- The tread of a pool robot's wheel: it grips wet tile or liner, and on the steered wheels its side grip turns the robot.
- Sits on an acetal hub, 16 mm wide, whose rim is 34 mm across in the middle and falls to 32.8 mm at both faces.
- The axle must ride 20 mm above the floor.
- Fork cheeks stand 17.7 mm apart at the axle.
- Carries up to 50 N on the pool deck, and a few newtons in the water.
- Must not mark a vinyl liner; chlorinated water and sun.
- Yearly need: 160,000.

Acetal takes neither glue nor a moulded bond well, so the tyre has to hold by shape. I mould it in TPE directly over the finished hub. Its inside copies the hub's crown, and to slip off sideways it would have to stretch by 34/32.8, or 3.7%. Moulding it in place also saves a fitting step on 160,000 wheels.

The tread is 40 mm across, which puts the axle at 20 mm. It is 3 mm thick in the middle and 16 mm wide, so it stays between the cheeks.

The running face is slightly crowned, 0.25 mm lower on the radius near its edges, and then rounds off into the sides. A steered wheel therefore turns on its middle and has no sharp edge to scrape a liner.

The model, in OpenSCAD:

```openscad
// Tyre.

$fn = 192;

WHEEL_D = 40;
WHEEL_W = 16;
HUB_D = 34;

r = WHEEL_D / 2;
half = WHEEL_W / 2;

// The centre of the circle through three points.
function centre(a, b, c) =
    let (d = 2 * (a.x * (b.y - c.y) + b.x * (c.y - a.y) + c.x * (a.y - b.y)))
    [
        (a * a * (b.y - c.y) + b * b * (c.y - a.y) + c * c * (a.y - b.y)) / d,
        (a * a * (c.x - b.x) + b * b * (a.x - c.x) + c * c * (b.x - a.x)) / d
    ];

// The points of an arc from a through b to c, without a itself.
function arc(a, b, c, steps = 24) =
    let (
        m = centre(a, b, c),
        radius = norm(a - m),
        from = atan2(a.y - m.y, a.x - m.x),
        to = atan2(c.y - m.y, c.x - m.x)
    )
    [for (i = [1:steps])
        let (t = from + (to - from) * i / steps)
        m + radius * [cos(t), sin(t)]];

// The hub's rim, crowned so that it keys the tyre.
function hub_rim() = [
    [HUB_D / 2 - 0.6, -WHEEL_W / 2],
    [HUB_D / 2, 0],
    [HUB_D / 2 - 0.6, WHEEL_W / 2]
];

module tyre() {
    rotate_extrude()
        polygon(concat(
            hub_rim(),
            [[r - 2.2, half]],
            arc([r - 2.2, half], [r - 0.85, half - 0.55], [r - 0.25, half - 1.9]),
            arc([r - 0.25, half - 1.9], [r, 0], [r - 0.25, 1.9 - half]),
            arc([r - 0.25, 1.9 - half], [r - 0.85, 0.55 - half], [r - 2.2, -half])
        ));
}

tyre();
```
